- Closes one end of a camera head's housing and carries a slowly turning shaft. Works 25 m under water: 2.5 bar outside, dry inside.
- Datum: the cap's outer face; depths run inward.
- Housing: 50 mm or more across, its end face at 4 mm depth. Bore 43.5 mm down to 13 mm, then a cone to 42 mm. Three M3 countersunk screws enter radially at 9.5 mm.
- Shaft: 15 mm, on two 6802 bearings (24 x 5 mm), with a 15 x 26 x 7 mm lip seal outside them.
- Gear motor behind: face at 27 mm, pilot 24 x 1.9 mm, three M3 screws on a 35 mm circle, peak torque 4.5 N m.
- The head's overhang loads the shaft with 1.1 N m.
- 80 a year.

Seal, bearings and motor must share one axis, so I put all their seats into one turned piece. Aluminium 6061 is light and machines well; anodising protects it.

From outside, the bore holds the seal in 26 mm, 7 mm deep, then a 21 mm shoulder, then a straight 24 mm bore from 9 mm to the end. That bore takes both bearings and the motor's pilot. With the bearings 11 mm apart, 1.1 N m loads each with 100 N.

A 50 mm flange, 4 mm thick, rests on the housing, so the water presses the cap home. The skin is stepped like the bore. The O-ring sits in the narrower part, where it passes the screw holes untouched. Its groove floor of 38.8 mm squeezes a 2 mm cord by a fifth.

Three radial M3 threads hold the cap. Three in its inner face hold the motor; at peak torque each takes 4.5 / (3 x 0.0175) = 86 N.

The part in CadQuery (millimetres):

```python
"""Joint cap. Pan and tilt share it: it holds the seal, both bearings and the gear motor."""

import cadquery as cq

PITCH = {3: 0.5, 4: 0.7, 5: 0.8, 6: 1, 8: 1.25, 10: 1.5}  # ISO coarse threads
SLIP = 0.06
TIGHT = 0.01
SEAL_WIDTH = 7  # DIN 3760
POST_D = 50
CAP_FLANGE = 4
CAP_LONG = 27
JOINT_BORE = 42
JOINT_BEARINGS = (9, 20)
CAP_SCREW_AT = 9.5
CAP_RING = 15.5
JOINT_PCD = 35
CAP_STEP, CAP_STEP_LONG = 43.5, 13  # the O-ring passes the screw holes untouched, and is squeezed on a cone behind them
SMALL_GROOVE = (38.8, 2.7)


def tapped(plane, size, depth):
    """A blind thread, drilled three pitches deeper."""
    thread = cq.Workplane(plane).circle(size / 2).extrude(-depth)
    drill = cq.Workplane(plane).circle(round(size - PITCH[size], 1) / 2).extrude(-(depth + 3 * PITCH[size]))
    return thread.union(drill)


post = POST_D / 2
skin = (JOINT_BORE - SLIP) / 2
wide = (CAP_STEP - SLIP) / 2
step = CAP_STEP_LONG - 0.5
floor = SMALL_GROOVE[0] / 2
seat = (24 - TIGHT) / 2  # bearing
seal = 26 / 2
shoulder = 21 / 2

# Half the section, through corners (radius, z)
result = (
    cq.Workplane("XZ")
    .polyline([
        (seal + 0.5, 0),
        (post - 1, 0),
        (post, 1),
        (post, CAP_FLANGE),
        (wide, CAP_FLANGE),
        (wide, step - 0.3),
        (wide - 0.3, step),
        (skin, step),
        (skin, CAP_RING),
        (floor, CAP_RING),
        (floor, CAP_RING + SMALL_GROOVE[1]),
        (skin, CAP_RING + SMALL_GROOVE[1]),
        (skin, CAP_LONG - 0.8),
        (skin - 0.8, CAP_LONG),
        (seat + 0.5, CAP_LONG),
        (seat, CAP_LONG - 0.5),
        (seat, JOINT_BEARINGS[0]),
        (shoulder, JOINT_BEARINGS[0]),
        (shoulder, SEAL_WIDTH),
        (seal, SEAL_WIDTH),
        (seal, 0.5),
    ])
    .close()
    .revolve(360, (0, 0, 0), (0, 1, 0))
)

cap_screw = tapped(cq.Plane((CAP_STEP / 2, 0, CAP_SCREW_AT), (0, 1, 0), (1, 0, 0)), 3, 6)
for a in (0, 120, 240):
    result = result.cut(cap_screw.rotate((0, 0, 0), (0, 0, 1), a))

motor_screw = tapped(cq.Plane((JOINT_PCD / 2, 0, CAP_LONG), (1, 0, 0), (0, 0, 1)), 3, 6)
for a in (30, 150, 270):
    result = result.cut(motor_screw.rotate((0, 0, 0), (0, 0, 1), a))
```
